- Job: press two bed knives, lying end to end, onto the rear beam of a granulator, and give their screws a thread. 40 a year.
- Datum: rotor axis for distances outward, the beam's face for heights. Outward is to the rear, and the face slopes down that way by 22.5°.
- The knives are 25 mm thick. Their edges stand at 209 mm and their backs at 295 mm; regrinding brings the backs inward by up to 8 mm.
- Six M16 screws rise through beam and knives at 252 mm, at ±65, ±200 and ±335 mm from the middle. They end at a height of 48 mm. Tightened to 280 N·m, each pulls with 280 / (0.2 x 0.016) = 87 kN. They are undone at every knife change.
- The chamber's rear wall hangs above, from 226 to 256 mm, with its foot at a height of 52 mm. The bar is slid in under it from behind.
- A 3 mm cover strip behind the wall is set down onto the bar.
- Side plates stand 800 mm apart. Scrap and dust in front.

With the threads in this bar, the hardened knives need just slots for these screws, and no screw head stands in the chamber. I mill it from C45, because the threads carry 87 kN each and are used again at every knife change. It is blackened.

The height follows from the gap: 27 mm are free between knives and wall, and a 25 mm bar slides in with 2 mm to spare. The screws then hold by 23 mm, almost one and a half diameters, and end 2 mm below its top.

The bar reaches from 225 to 295 mm. Its front lies 16 mm behind the cutting edge and 1 mm in front of the wall's face; its back is flush with a new knife. The top runs on behind the wall, where the cover strip finds its seat. The front leans back by 8 mm towards the top.

One piece, 798 mm long, spans both knives and leaves 1 mm at each side plate.

The bar's own shape doesn't hold it while its screws are out. It weighs 10 kg and lies on a slope of 22.5°, whose tangent of 0.41 is well above the friction of oily steel on steel, 0.1 to 0.2: left free, it can slide off to the rear and fall on whoever undoes the last screw. So I ask the side plates' designer for a stop behind each end: an M6 x 10 cap screw in a blind thread 12 mm deep, 303 mm outward and 38 mm high. Its head, 10 mm across and 6 mm high, stands 3 mm behind the bar, which leaves room for the frame's welding errors, and laps the bar's end by at least 4 mm. The two stops are taken out only with a hand on the bar, and the bar comes out before the knives: without them under it, it would lie 25 mm lower and slip out below the heads.

The part in CadQuery (millimetres):

```python
"""Clamp bar.

The origin lies on the line of the screws, midway along the bar, on the knives' top:
252 mm outward from the rotor axis and 25 mm above the beam's face.
x runs outward, y up from the knives and z along the bar.
"""

import cadquery as cq

SIDES = (1, -1)  # right, left
HALF = 400
BED_T = 25
BED_BACK = 295
BED_X = HALF / 2
BED_BOLT_U = 252
BED_BOLT_STEP = 135
BED_BOLT_X = [s * BED_X + k * BED_BOLT_STEP for s in SIDES for k in (-1, 0, 1)]
CLAMP_SECTION = [(225, BED_T), (BED_BACK, BED_T), (BED_BACK, 50), (233, 50), (225, 28)]

bar = (
    cq.Workplane("XY")
    .polyline([(u - BED_BOLT_U, v - BED_T) for u, v in CLAMP_SECTION])
    .close()
    .extrude(HALF - 1, both=True)
)
bolt_holes = (
    cq.Workplane("XZ")
    .pushPoints([(0, x) for x in BED_BOLT_X])
    .circle(16 / 2)
    .extrude(-CLAMP_SECTION[2][1])
)

result = bar.cut(bolt_holes)
```
